This is the main body of a survey drone's left wing, 200 a year, from a root plate at x = 114 to the tip at x = 1,080, with x from the aircraft's centre, y aft of the leading edge and z up from the chord plane; the root has 292 mm chord, 38 mm thickness and 4% camber. Carbon tubes carry the bending: 14 mm at y = 85 and 12 mm at y = 170, both to x = 520, then 11.9 mm at y = 85 to x = 900, all at z = 10, joined at x = 428 by a boom fitting 52 mm wide. It also takes an aileron from x = 532 to 882, hinged with 3 mm pins at x = 565, 710 and 850 on y = 225, z = 6.5, the aileron's servo over a hatch at x = 620, y = 132.5, a pitot tube at x = 594, a pressure sensor at x = 574, y = 122, cables from a plug 51 mm wide in the root plate at y = 127, and in the top of the root the plate's pad for the wing latch, 17 mm wide at y = 90, from z = 23.2 to 31.2 and out to x = 124; a separate skin closes the underside, and at 2 g the air load averages 310 Pa.

With the tubes taking the bending as far as x = 900, this part has to hold the wing's shape against 310 Pa and, with the lower skin glued to it, carry the last 180 mm without a tube. There 11 N acts about 80 mm out, which is 0.9 N m and loads the foam skins with less than 0.1 MPa. Moulded foam does that, but at 0.15 g/cm³ a solid wing would be heavy: its first 446 mm alone would weigh 0.5 kg.

So it is an upper skin of 3.6 mm on ribs of 3.5 mm, with its inner pockets open downward. The core then draws straight out, and spars, cables and sensor are laid in from below before the lower skin goes on.

The tubes lie in notches 0.2 mm wider than the 14 and 12 mm spars. Foam webs above them tie the tubes to the upper skin. The cable channel is 54 mm wide for its first 20 mm, to take the plug, then 40 mm as far as the boom fitting, where the rotors' leads leave, and 18 mm from there to the servo. A recess round x = 428 takes the boom fitting.

Blocks of foam remain at the hinges, with 3.1 mm holes for the pins. The aileron's bay leaves 1.5 mm at each end. Outboard, the chord tapers into a rounded tip.

CAD program (CadQuery, mm):

```python
"""Left wing."""

import math
import cadquery as cq

DRAFT = 1.5
WING = [(114, 0, 292, 38, 0), (560, 0, 292, 38, 0), (660, 1, 292, 38, 0), (760, 6, 288, 36, 0), (850, 15, 275, 33, 0),
        (920, 26, 263, 29, 0), (980, 42, 255, 25, 1), (1025, 65, 250, 20, 3), (1055, 94, 247, 15, 5),
        (1072, 126, 246, 11, 6), (1080, 170, 245, 6, 6)]
CAMBER = 0.04  # NACA four-digit section
TRAILING_EDGE = 3.2
GLUE = 0.1  # bond line
SKIN = 3.5
UPPER_SKIN = 3.6
RIB = 3.5
LEDGE = 4
ROOT_X, SPAR_Z = WING[0][0], 10
MAIN_Y, MAIN_D, MAIN_JOINER = 85, 14, 900
REAR_Y = 170
REAR_D = 12
SPARS = [(MAIN_Y, MAIN_D), (REAR_Y, REAR_D)]
JOINER_PLAY = 0.5
SPAR_END, TIP_SPAR = 520, (MAIN_JOINER / 2 + JOINER_PLAY, MAIN_JOINER + JOINER_PLAY)
WING_SKIN = [(ROOT_X - 10, 12), (700, 14), (850, 26), (930, 39), (990, 58), (1030, 86), (1030, 220), (525, 220), (525, 262), (ROOT_X - 10, 262)]  # underside
WING_RIBS = (215, 320, 428, 510, 580, 660, 745, 830, 895)
CHANNEL_Y, CHANNEL_W, CHANNEL_H = 127, 54, 14  # wire channel
SIGNAL_Y = CHANNEL_Y + 10
HATCH_X = 620
LATCH_Y = 90
LATCH_W = 17
LATCH_Z = 31.2
LATCH_SCREW_X = 120
PITOT_X = 594
SENSOR_X = 574
SENSOR_Y = 122
SLEEVE_END = 54
AILERON_X = (532, 882)
AILERON_HINGE = (225, 6.5)
AILERON_HINGES = (565, 710, 850)
HINGE_D, HINGE_LONG, HINGE_GAP, END_GAP = 3, 16, 1, 1.5
BOOM_X = 428
PYLON_SCREW_X = 20


def about(middle, size):
    return middle - size / 2, middle + size / 2


def wider(span, by):
    return span[0] - by, span[1] + by


def block(x, y, z):
    """A pad or pocket. Each size is (from, to)."""
    return (cq.Workplane("XY")
            .box(x[1] - x[0], y[1] - y[0], z[1] - z[0], centered=False)
            .translate((x[0], y[0], z[0])))


def land(x, y, z, draft):
    """A block that widens upwards."""
    width, depth, height = x[1] - x[0], y[1] - y[0], z[1] - z[0]
    growth = 2 * height * math.tan(math.radians(draft))
    return (cq.Workplane("XY", origin=(sum(x) / 2, sum(y) / 2, z[0]))
            .rect(width, depth)
            .workplane(offset=height)
            .rect(width + growth, depth + growth)
            .loft())


def inset(corners, by, z, draft):
    """A drafted pad that stands back from an outline."""
    plans = []
    for height in z:
        plan = cq.Wire.makePolygon([cq.Vector(x, y, height) for x, y in corners], close=True)
        back = by + abs(height - z[0]) * math.tan(math.radians(draft))
        if back:
            plan = plan.offset2D(-back, "intersection")[0]
        plans.append(plan)
    return cq.Workplane(obj=cq.Solid.makeLoft(plans, True))


def faired(rows, count):
    """Rows at even steps, on curves that pass through the given ones and never overshoot them."""
    steps = [math.hypot(b[0] - a[0], max(abs(v - u) for u, v in zip(a[1:3], b[1:3]))) ** 0.7 for a, b in zip(rows, rows[1:])]
    rates = [[(v - u) / h for u, v in zip(a, b)] for a, b, h in zip(rows, rows[1:], steps)]
    slopes = [rates[0], *([2 * p * q / (p + q) if p * q > 0 else 0 for p, q in zip(a, b)] for a, b in zip(rates, rates[1:])), rates[-1]]
    out = []
    for i in range(count - 1):
        s, k = i * sum(steps) / (count - 1), 0
        while s > steps[k]:
            s, k = s - steps[k], k + 1
        t, h = s / steps[k], steps[k]
        out.append([(1 + 2 * t) * (1 - t) ** 2 * a + t * (1 - t) ** 2 * h * p + t * t * (3 - 2 * t) * b + t * t * (t - 1) * h * q
                    for a, b, p, q in zip(rows[k], rows[k + 1], slopes[k], slopes[k + 1])])
    return [*out, rows[-1]]


def ordinate(s, chord, thickness, camber, side, edge=TRAILING_EDGE):
    """Height of an aerofoil's upper (1) or lower (-1) face at the share s of its chord."""
    mean = camber * chord * (s * (0.8 - s) / 0.16 if s < 0.4 else (1 - s) * (s + 0.2) / 0.36)
    half = 5 * thickness * (0.2969 * math.sqrt(s) - 0.126 * s - 0.3516 * s ** 2 + 0.2843 * s ** 3 - 0.1036 * s ** 4)
    return mean + side * (half + edge * s / 2)


def aerofoil(x, lead, trail, thickness, rise, camber=0.0):
    chord = trail - lead
    shares = [(1 - math.cos(k * math.pi / 20), -1 if k > 0 else 1) for k in range(-10, 11)]
    points = [(lead + s * chord, rise + ordinate(s, chord, thickness, camber, side)) for s, side in shares]
    return cq.Workplane("YZ", origin=(x, 0, 0)).spline(points, parameters=list(range(21))).close().val()


def surface(rows, count, camber=0.0):
    return cq.Workplane(obj=cq.Solid.makeLoft([aerofoil(*row, camber) for row in faired(rows, count)]))


def under_skin(rows, count, side, camber=0.0):
    """All that lies below the inner face of a flying surface's upper (1) or lower (-1) skin."""
    sections, skin = [], UPPER_SKIN if side > 0 else SKIN
    for x, lead, trail, thickness, rise in faired(rows, count):
        chord, x, points = trail - lead, x - 15 * (x == rows[0][0]), []
        for s in (1 - math.cos((k + 0.5) * math.pi / 20) for k in range(1, 10)):
            z, ahead = (ordinate(share, chord, thickness, camber, side) for share in (s, s - 1 / chord))
            points.append((lead + s * chord, rise + z - side * skin * math.hypot(1, z - ahead)))
        section = (cq.Workplane("YZ", origin=(x, 0, 0))
                   .spline(points, parameters=list(range(9)))
                   .lineTo(points[-1][0], -60)
                   .lineTo(points[0][0], -60)
                   .close())
        sections.append(section.val())
    return cq.Workplane(obj=cq.Solid.makeLoft(sections))


def hard_point_plan(z, gap):
    plan = block(about(BOOM_X, 16 + 2 * gap), (MAIN_Y, REAR_Y), z)
    for y, d in SPARS:
        plan = plan.union(block(about(BOOM_X, 2 * PYLON_SCREW_X + 12 + 2 * gap), about(y, d + 3.2 + 2 * gap), z))
    return plan


def spar_notch(y, z, d, x):
    return (cq.Workplane("YZ", origin=(x[0], y, z))
            .circle(d / 2)
            .extrude(x[1] - x[0])
            .union(block(x, about(y, d), (-15, z))))


def skin_seat():
    """The recess in the underside of the wing that its lower skin fills."""
    return inset(WING_SKIN, 0, (SPAR_Z, -30), -DRAFT).intersect(under_skin(WING, 30, -1, CAMBER))


def rib_bays(outline, room, ribs, lands):
    """The pockets between ribs and lands, under the upper skin."""
    bays = inset(outline, LEDGE, (-15, 35), DRAFT)
    for x, y in [*((about(x, RIB), (-10, 1100)) for x in ribs), *lands]:
        bays = bays.cut(land(x, y, (-16, 36), 0.5))
    return bays.intersect(room)


def hinge_lands(stations, hinge):
    return [(about(x, 10), about(hinge[0], 2 * HINGE_LONG + 10)) for x in stations]


PITOT_SLOT = (about(PITOT_X, 10), (-5, SLEEVE_END), (-20, 3.5))
SENSOR_PLAN = (about(SENSOR_X, 18), about(SENSOR_Y, 17))


def wing_hollow():
    """Pockets in the underside."""
    lands = [(about(ROOT_X, 12), (-10, 300)), (about(LATCH_SCREW_X, 16), about(LATCH_Y, LATCH_W + 16)), *hinge_lands(AILERON_HINGES, AILERON_HINGE),
             (wider(PITOT_SLOT[0], 4), PITOT_SLOT[1]), SENSOR_PLAN,
             ((ROOT_X, TIP_SPAR[1]), about(MAIN_Y, RIB)), ((ROOT_X, SPAR_END), about(REAR_Y, RIB))]
    hollow = spar_notch(MAIN_Y, SPAR_Z, MAIN_D - 2 + GLUE, (SPAR_END, TIP_SPAR[1] + 1))
    for y, d in SPARS:
        hollow = hollow.union(spar_notch(y, SPAR_Z, d + 2 * GLUE, (ROOT_X - 5, SPAR_END + 1)))
    for end, y in ((ROOT_X + 20, about(CHANNEL_Y, CHANNEL_W)), (BOOM_X - 20, about(CHANNEL_Y, 40)), (HATCH_X, about(SIGNAL_Y, 18))):
        hollow = hollow.union(block((ROOT_X - 5, end), y, (-15, SPAR_Z + CHANNEL_H / 2)))
    return (hollow
            .union(hard_point_plan((-15, SPAR_Z + 8.8), 0.2))
            .union(block(wider(SENSOR_PLAN[0], 2), (SLEEVE_END, SIGNAL_Y), (-15, SPAR_Z)))
            .union(skin_seat())
            .union(rib_bays(WING_SKIN, under_skin(WING, 30, 1, CAMBER), WING_RIBS, lands)))


def wing_outside():
    return (surface(WING, 30, CAMBER)
            .cut(block(wider(AILERON_X, END_GAP), (AILERON_HINGE[0] - HINGE_GAP, 320), (-40, 40)))
            .cut(block((ROOT_X - 5, LATCH_SCREW_X + 4.2), about(LATCH_Y, LATCH_W + 0.4), (LATCH_Z - 8.1, 50))))


def hinge_holes(stations, hinge):
    """Drilled from the hinge line forward."""
    return (cq.Workplane("XZ", origin=(0, hinge[0], 0))
            .pushPoints([(x, hinge[1]) for x in stations])
            .circle((HINGE_D + GLUE) / 2)
            .extrude(HINGE_LONG + 1))


def make_left_wing():
    return (wing_outside()
            .cut(wing_hollow())
            .cut(hinge_holes(AILERON_HINGES, AILERON_HINGE))
            .cut(block(PITOT_SLOT[0], wider(PITOT_SLOT[1], 1), PITOT_SLOT[2])))


result = make_left_wing()
```
